A servo motor drives the elbow reducer of a robot arm. Design the piece that carries the motor on the gear housing and keeps the grease in.

Datum: the housing's outer face.

- Housing: bore 76 mm, 20 mm deep; flat land 144 mm across; four M6 threads on a 120 mm circle, one of them toward the arm's tip.
- Motor: 80 mm square flange, spigot 70 mm and 3 mm long, four screw holes for M6 on a 90 mm circle, turned 45 degrees from the housing's threads.
- The gear on the motor shaft ends 72 mm beyond the motor's flange. That end must stand 58 mm inside the housing's face.
- The gear's 30 mm neck runs in a lip seal 30 × 47 × 7.
- Grease that passes the lip must not enter the motor. The motor's axis lies level, and the arm that carries it swings from 20 degrees above level to 85 below.
- Motor 3.6 kg, peak torque 10.5 N m; it rides on the arm, so mass counts.
- 200 a year.

The gear's position settles the thickness: 72 - 58 = 14 mm between housing and motor. The load is small, so aluminium 6061-T6 serves and saves mass on the arm.

The piece is a disc 138 mm across with a spigot 75.9 mm in diameter and 12 mm long. An O-ring groove, 3.15 mm wide and 1.95 mm deep, seals the spigot in its bore; its root of 72 mm leaves the ring 2 mm of room. The lip seal's 47 mm seat opens at the spigot's end and is 7.5 mm deep. Spigot, groove and seat are turned in one chucking, so the seal runs true to the housing. The motor's 70 mm register, 4 mm deep, is turned from the other side.

Four 6.6 mm holes take the housing screws. Four M6 threads go right through for the motor.

A groove 8 mm wide and 6 mm deep runs from the register to the rim under the motor's flange. It cuts 2 mm below the register's floor, so leaked grease has a way out before it reaches the motor. It passes between the screw holes.

The groove must point down. The screws allow four positions, and only one is right: with the arm level, the groove points down and 22.5 degrees toward the arm's tip. It then stays at least 27 degrees below level through the whole swing. In each of the other three it points upward in part of the swing, and grease can gather at the motor's shaft.

The part in CadQuery (millimetres):

```python
"""J3 adapter. Z = 0 is the housing's outer face, and Z points to the motor; with the arm level, X points to the arm's tip and Y down."""

import cadquery as cq

SLIP = 0.1
CLEAR = {3: 3.4, 4: 4.5, 5: 5.5, 6: 6.6, 8: 9, 10: 11, 12: 13.5, 16: 18}

# 80 frame, 730 and 1000 W
SERVO_SPIGOT = 70
SERVO_PCD = 90
SERVO_SCREW = 6

GROOVE_W = 3.15
GROOVE_DEPTH = 2
J3_PORT = 76
J3_ADAPTER_PCD = 120

D = 138
THICK = 14
SPIGOT_L = 12
SEAL_OD = 47
SLEEVE = 30  # the input gear's running diameter

WEEP_W, WEEP_DEPTH, WEEP_ANGLE = 8, 6, 67.5  # an open groove under the motor's flange leads down and out whatever passes the lip seal

port_r = (J3_PORT - SLIP) / 2
seal_r = SEAL_OD / 2
seal_z = 7.5 - SPIGOT_L
sleeve_r = (SLEEVE + 6) / 2
servo_r = SERVO_SPIGOT / 2
groove_z = -SPIGOT_L / 2

outside = [
    (port_r - 1, -SPIGOT_L),
    (port_r, -SPIGOT_L + 1),
    (port_r, 0),
    (D / 2 - 1, 0),
    (D / 2, 1),
    (D / 2, THICK - 1),
    (D / 2 - 1, THICK),
]
inside = [
    (seal_r + 0.5, -SPIGOT_L),
    (seal_r, -SPIGOT_L + 0.5),
    (seal_r, seal_z),
    (sleeve_r + 0.5, seal_z),
    (sleeve_r, seal_z + 0.5),
    (sleeve_r, THICK - 4.5),
    (sleeve_r + 0.5, THICK - 4),
    (servo_r, THICK - 4),
    (servo_r, THICK - 0.5),
    (servo_r + 0.5, THICK),
]

plate = (
    cq.Workplane("XZ")
    .polyline(outside + inside[::-1])
    .close()
    .revolve(360, (0, 0), (0, 1))
)

groove = (
    cq.Workplane("XY", origin=(0, 0, groove_z - GROOVE_W / 2))
    .circle(J3_PORT / 2 + 1)
    .circle(J3_PORT / 2 - GROOVE_DEPTH)
    .extrude(GROOVE_W)
)
plate = plate.cut(groove)

screws = (
    cq.Workplane("XY")
    .polarArray(J3_ADAPTER_PCD / 2, 0, 360, 4)
    .circle(CLEAR[SERVO_SCREW] / 2)
    .extrude(THICK)
)
# tapped, drawn at the thread's size
motor_screws = (
    cq.Workplane("XY")
    .polarArray(SERVO_PCD / 2, 45, 360, 4)
    .circle(SERVO_SCREW / 2)
    .extrude(THICK)
)
plate = plate.cut(screws).cut(motor_screws)

weep = (
    cq.Workplane("XY", origin=(0, 0, THICK - WEEP_DEPTH))
    .box(D, WEEP_W, WEEP_DEPTH, centered=(False, True, False))
    .rotate((0, 0, 0), (0, 0, 1), WEEP_ANGLE)
)

result = plate.cut(weep)
```
